- Cross-piece of a fork that an air cylinder pushes to tension an abrasive belt; 100 mm of stroke, in dust.
- Datum: the cylinder's axis, at the face where the piston rod's shoulder meets this part.
- Piston rod: M12 x 1.25, 24 mm of thread including a 6 mm nut; pushes 754 N.
- Two 20 mm guide rods meet the same face, 80 above and 80 below, each tapped M8 in its end.
- Two 6 mm side plates carry the pulley; their inner faces stand 110 apart, centred.
- The pulley's axis lies 275 ahead and 69 below.
- One side plate must come off, so that the pulley can be taken out.
- Quantity: 24 a year.

The piston pushes in the middle and the side plates carry at the edges. That bends the plate with 754 x 110 / 4 = 21 N m, only about 3 MPa in a 15 mm plate. Strength doesn't set the thickness; the removable side plate does.

Its two M8 screws, 35 mm above and below centre, go into the plate's edge. With 15 mm there are 3.5 mm of steel on each side of the thread. The piston's thread sets the upper limit: 15 plus the 6 mm nut uses 21 of its 24 mm.

The outline is 110 x 210, which leaves 25 mm beyond each guide rod's centre. Holes of 13.5 and 9 mm have play, so piston and rods can line up before tightening. S235 is laser cut, then tapped in the edge. The other side plate is welded on.

The part in build123d (millimetres):

```python
"""Tension yoke."""

from build123d import *

X = Vector(1, 0, 0)
Y = Vector(0, 1, 0)
PM = (-1, 1)
CUT = Mode.SUBTRACT
CLEAR = {3: 3.4, 4: 4.5, 5: 5.5, 6: 6.6, 8: 9, 10: 11, 12: 13.5, 14: 15.5, 16: 17.5}
PITCH = {3: 0.5, 4: 0.7, 5: 0.8, 6: 1, 8: 1.25, 10: 1.5, 12: 1.75, 16: 2, 20: 2.5, 24: 3}
TAP_DRILL = {3: 2.5, 4: 3.3, 5: 4.2, 6: 5, 8: 6.8, 10: 8.5, 12: 10.2, 16: 14, 20: 17.5, 24: 21}
PULLEY_W = 104
TENSION_ROD = 80
YOKE_T = 15
CHEEK_SCREWS = (-35, 35)


def block(x0, x1, y0, y1, z0, z1, mode=Mode.ADD):
    with Locations(((x0 + x1) / 2, (y0 + y1) / 2, (z0 + z1) / 2)):
        Box(abs(x1 - x0), abs(y1 - y0), abs(z1 - z0), mode=mode)


def seats(spots, way):
    """A place at each spot, with its z axis along way."""
    return [Plane(spot, z_dir=way).location for spot in spots]


def rods(d, spots, way, length, mode=Mode.ADD):
    with Locations(*seats(spots, way)):
        Cylinder(d / 2, length, align=(Align.CENTER, Align.CENTER, Align.MIN), mode=mode)


def holes(d, spots, way, depth):
    rods(d, spots, way, depth, CUT)


def blind_taps(m, spots, way, depth):
    """Threads of that depth, with the core hole three pitches deeper."""
    core, reach = TAP_DRILL[m], depth + 3 * PITCH[m]
    holes(m, spots, way, depth)
    holes(core, spots, way, reach)
    with Locations(*seats([Vector(spot) + way * reach for spot in spots], way)):
        Cone(core / 2, 0, 0.3 * core, align=(Align.CENTER, Align.CENTER, Align.MIN), mode=CUT)


FORK_IN = PULLEY_W / 2 + 3

with BuildPart() as part:
    block(0, YOKE_T, -FORK_IN, FORK_IN, -TENSION_ROD - 25, TENSION_ROD + 25)
    holes(CLEAR[12], [(0, 0, 0)], X, YOKE_T)
    holes(CLEAR[8], [(0, 0, s * TENSION_ROD) for s in PM], X, YOKE_T)
    blind_taps(8, [(YOKE_T / 2, FORK_IN, z) for z in CHEEK_SCREWS], -Y, 17)

result = part.part
```
